Armour for the left rear leg of a walking toy. It rides on the leg and hides the upper fixing. Datum: the leg's crank pin; x toward the tail, y up the leg, z out from the toy's middle plane, in mm.

- Leg face at z 27, with ribbed holes for 3 mm pegs, 3 deep, at (-13, 9), (-6.3, 17) and (6, 16).
- Round the crank pin a hub 11.4 across stands to z 30; an 8 mm cap on it reaches z 38 and must stay reachable with the armour on.
- A second 8 mm cap, reaching z 34.25, slides along y between 20.5 and 28.5 at x 0. Cover it without touching.
- The front leg's armour allows no more than 28 ahead of the pin.
- Two 2.8 mm studs for clip-on accessories.
- The 260 g toy may be picked up by this piece.
- Pressed on by hand; 60,000 yearly.

The sliding cap sets the depth. Its end is at z 34.25, so the shield over it has its face at 35.8 and an oval recess inside up to 34.9, which leaves 0.65 mm. The recess is 17.4 mm long, enough for an 8 mm cap with 8 mm of travel. A 19 mm disc on top brings the face to 37.6. Away from the cap the shell steps down to 34.5 and 32.5, which saves plastic.

Round the crank pin the armour is cut away and open at the bottom, so the cap there can be pulled off with the armour in place.

It is an ABS shell with 1.2 mm walls from a two-plate mould; the core forms the opening. Three posts end in 3 mm pegs. They are not in line, so the plate cannot rock. A 2.6 N lift by one edge loads them unequally; whether the ribs hold it is to be tested.

The model, in CadQuery:

```python
"""Thigh armour left."""

import cadquery as cq
from math import atan2, cos, radians, sin, tan

WALL = 1.2
DRAFT = 1.0
PEG = 3.0
PEG_LONG = 3.0
POST = 4.0
STUD, STUD_LONG, STUD_FOOT = 2.8, 5.0, 5.0  # accessory studs on the armour
LINE_DEEP = 0.3  # panel lines


def polar(centre, radius, angle):
    return centre[0] + radius * cos(radians(angle)), centre[1] + radius * sin(radians(angle))


def rect(x0, y0, x1, y1, r=0):
    return [(x0, y0, r), (x1, y0, r), (x1, y1, r), (x0, y1, r)]


def contour(points, z, by=0.0):
    """An outline of corners (x, y) or (x, y, radius) at height z, moved inward by one size or one for each side. A side that closes up drops out."""
    n, spots = len(points), [cq.Vector(p[0], p[1], z) for p in points]
    by = by if isinstance(by, list) else [by] * n
    ways = [(spots[(i + 1) % n] - spots[i]).normalized() for i in range(n)]
    hand = 1 if sum(spots[i - 1].cross(spots[i]).z for i in range(n)) > 0 else -1
    starts = [p + cq.Vector(-w.y, w.x, 0) * (hand * b) for p, w, b in zip(spots, ways, by)]
    sides = list(range(n))
    while True:
        meet = {
            j: starts[i] + ways[i] * ((starts[j] - starts[i]).cross(ways[j]).z / ways[i].cross(ways[j]).z)
            for i, j in zip(sides[-1:] + sides, sides)
        }
        left, shortest = min(((meet[j] - meet[i]).dot(ways[i]), i) for i, j in zip(sides, sides[1:] + sides[:1]))
        if left > 0.05:
            break
        sides.remove(shortest)
    corners = []
    for i, p in enumerate(points):
        at, a, b = meet[next((j for j in sides if j >= i), sides[0])], ways[i - 1], ways[i]
        if len(p) < 3 or not p[2]:
            corners.append([at])
            continue
        turn = atan2(a.cross(b).z, a.dot(b))
        r = max(p[2] - min(by[i - 1], by[i]) * (1 if turn * hand > 0 else -1), 0.2)
        reach = r * tan(abs(turn) / 2)
        corners.append([at - a * reach, at + (b - a).normalized() * (r / cos(turn / 2) - r), at + b * reach])
    return corners


def ruled(*contours):
    """The ruled loft through contours with like corners; straight sides give plane faces."""
    faces = []
    for ring in contours[0], contours[-1]:
        edges = []
        for a, b in zip(ring, ring[1:] + ring[:1]):
            if len(a) > 1:
                edges.append(cq.Edge.makeThreePointArc(*a))
            if (a[-1] - b[0]).Length > 1e-6:
                edges.append(cq.Edge.makeLine(a[-1], b[0]))
        faces.append(cq.Face.makeFromWires(cq.Wire.assembleEdges(edges)))
    for low, high in zip(contours, contours[1:]):
        for i in range(len(low)):
            if len(low[i]) > 1:
                faces.append(cq.Face.makeRuledSurface(cq.Edge.makeThreePointArc(*low[i]), cq.Edge.makeThreePointArc(*high[i])))
            quad = [low[i - 1][-1], low[i][0], high[i][0], high[i - 1][-1]]
            quad = [p for k, p in enumerate(quad) if (p - quad[k - 1]).Length > 1e-6]
            twisted = len(quad) == 4 and abs((quad[1] - quad[0]).cross(quad[2] - quad[0]).normalized().dot(quad[3] - quad[0])) > 1e-7
            for f in [quad[:3], [*quad[2:], quad[0]]] if twisted else [quad]:
                if len(f) > 2:
                    faces.append(cq.Face.makeFromWires(cq.Wire.makePolygon(f, close=True)))
    return cq.Solid.makeSolid(cq.Shell.makeShell(faces)).fix()


def drafted(points, z0, z1, edge=0, rise=None, by=0.0, draft=DRAFT):
    """An outline drawn from z0 to z1 with draft, its top edge bevelled by edge (one size, or one for each side) over the height rise."""
    way, lean = 1 if z1 > z0 else -1, tan(radians(draft))
    rise = edge if rise is None else rise
    rings = [contour(points, z0, by)]
    if rise < abs(z1 - z0) - 1e-6:
        rings.append(contour(points, z1 - way * rise, by + lean * (abs(z1 - z0) - rise)))
    if rise:
        edges = edge if isinstance(edge, list) else [edge] * len(points)
        rings.append(contour(points, z1, [by + lean * abs(z1 - z0) + e for e in edges]))
    return ruled(*rings)


def skin(tiers, rim, wall=0.0):
    """The body of a shell from its tiers (outline, top, bevel, rise), standing on rim; with wall, the room inside it."""
    bodies = [
        drafted(points, rim - 2 * wall, top - wall, edge, rise, wall - 2 * wall * tan(radians(DRAFT)))
        for points, top, edge, rise in tiers
    ]
    return cq.Workplane(obj=bodies[0].fuse(*bodies[1:]))


def taper(at, d, z0, z1, draft):
    """A round of diameter d at z0 that narrows toward z1."""
    height = abs(z1 - z0)
    return cq.Solid.makeCone(
        d / 2, d / 2 - height * tan(radians(draft)), height, cq.Vector(at[0], at[1], z0), cq.Vector(0, 0, z1 - z0)
    )


def peg(foot, length, d=PEG):
    """A peg with its lead-in; a negative length points down."""
    return (
        cq.Workplane("XY", origin=foot)
        .circle(d / 2)
        .extrude(length)
        .faces(">Z" if length > 0 else "<Z")
        .edges()
        .chamfer(0.3)
    )


def stud(body, at, z, length=STUD_LONG):
    """Body with an accessory stud, on a foot with four notches."""
    body = body.union(taper(at, STUD_FOOT, z - 0.6, z + 1.4, 5))
    for k in range(4):
        body = body.cut(taper(polar(at, STUD_FOOT / 2, 45 + 90 * k), 1.4, z + 1.5, z + 0.5, 5))
    return body.union(peg((*at, z + 1), length - 1, STUD))


def line(a, b, z, width, depth=LINE_DEEP):
    """The cutter for a panel line from a to b, sunk into the face at z."""
    a, b = cq.Vector(*a), cq.Vector(*b)
    way = (b - a).normalized()
    across = cq.Vector(-way.y, way.x, 0) * (width / 2)
    outline = [(p.x, p.y) for p in (a + across, b + across, b - across, a - across)]
    return drafted(outline, z + 0.1, z - depth, draft=3)


def louvres(a, b, c, d, count):
    """Evenly spaced lines from a-b across to c-d."""
    mix = lambda p, q, k: (p[0] + (q[0] - p[0]) * k / (count - 1), p[1] + (q[1] - p[1]) * k / (count - 1))
    return [(mix(a, c, k), mix(b, d, k)) for k in range(count)]


CRANK_Z = 44.5
GUIDE_Z = 69.0
GUIDE_UP = GUIDE_Z - CRANK_Z
LEG_OUT = 27.0
THIGH_PEGS = [(-13, 9), (-6.3, 17), (6, 16)]
OVAL_WIDE = 9.4
OVAL_LONG = 17.4
OVAL = rect(-OVAL_WIDE / 2, GUIDE_UP - OVAL_LONG / 2, OVAL_WIDE / 2, GUIDE_UP + OVAL_LONG / 2, OVAL_WIDE / 2 - 0.1)
THIGH_FACE, LOBE_FACE, SHIELD_FACE, DISC_FACE = 32.5, 34.5, 35.8, 37.6
DISC_AT, DISC_D = (2.5, 26.3), 19
THIGH_TIERS = [
    ([(10, 40.6), (-2.5, 41), (-8, 38.3), (-12.5, 33), (-13.5, 29), (-17.5, 28.5), (-25.5, 18.5), (-21.5, 13), (-19.5, 6), (-21.5, -0.5), (-14, -6.8), (-4.5, -8.5), (-3, -6.5), (2, 0), (8.3, 2.2), (12, 6.5), (12, 14), (17.5, 23.5), (16.8, 26), (21, 34), (19.5, 37), (12, 32.5), (9.5, 35.5)],
     THIGH_FACE, [1.2, 1.5, 1.5, 1.5, 1.5, 3.2, 2, 2, 1.5, 1.5, 1, 0.5, 0.5, 0.5, 0.8, 0.8, 0.8, 0.8, 0.6, 0.6, 0.6, 0.5, 0.5], 2.6),
    ([(7.5, 38), (-3.5, 38.3, 6), (-11.3, 31.6, 6), (-14.5, 19), (-6, 10.5), (8, 12.5), (14, 23, 6), (12.5, 32)], SHIELD_FACE, 1.4, 2.4),
    ([(-13.5, 22), (-18.3, 14.5, 6), (-17.3, 3.5, 5), (-8, -0.5), (-5.5, 5), (-5.5, 16)], LOBE_FACE, [1.8, 1.8, 1.5, 0.5, 0.5, 0.5], 1.8)]


def make_thigh_armour_left():
    armour = (
        skin(THIGH_TIERS, LEG_OUT)
        .union(taper(DISC_AT, DISC_D, SHIELD_FACE - 1, DISC_FACE, 3))
        .faces(">Z")
        .edges()
        .fillet(0.9)
        .cut(skin(THIGH_TIERS, LEG_OUT, WALL))
        .cut(taper(DISC_AT, DISC_D - 4, SHIELD_FACE - 2, DISC_FACE - WALL - 0.2, 3))
        .cut(drafted(OVAL, SHIELD_FACE - 2, SHIELD_FACE - 0.9))  # room for the guide cap
        .cut(drafted([(-3.5, -6.2), (-6.6, -2.8), (-6.6, 3.5), (-3.5, 6.8), (4, 7.2), (7.8, 2), (7, -6)], LEG_OUT - 0.1, SHIELD_FACE))
    )
    for angle in (45, 135):
        armour = armour.cut(line(polar(DISC_AT, 6.2, angle), polar(DISC_AT, -6.2, angle), DISC_FACE, 1.5, 0.5))
    for a, b in louvres((-11, 2.8), (-8.3, 5.2), (-13.5, 11), (-10.8, 13.4), 4):
        armour = armour.cut(line(a, b, LOBE_FACE, 0.9))
    armour = stud(armour, (-15.5, -0.5), THIGH_FACE + 0.3)
    armour = armour.union(taper((8.3, 12), STUD_FOOT + 0.3, THIGH_FACE - 1, SHIELD_FACE - 1.5, 3))
    armour = stud(armour, (8.3, 12), SHIELD_FACE - 1.3, 4)
    for place, face in zip(THIGH_PEGS, (LOBE_FACE, SHIELD_FACE, SHIELD_FACE)):
        armour = armour.union(taper(place, POST + 0.2, face - 1, LEG_OUT, 0.6))
        armour = armour.union(peg((*place, LEG_OUT), -PEG_LONG))
    return armour


result = make_thigh_armour_left()
```
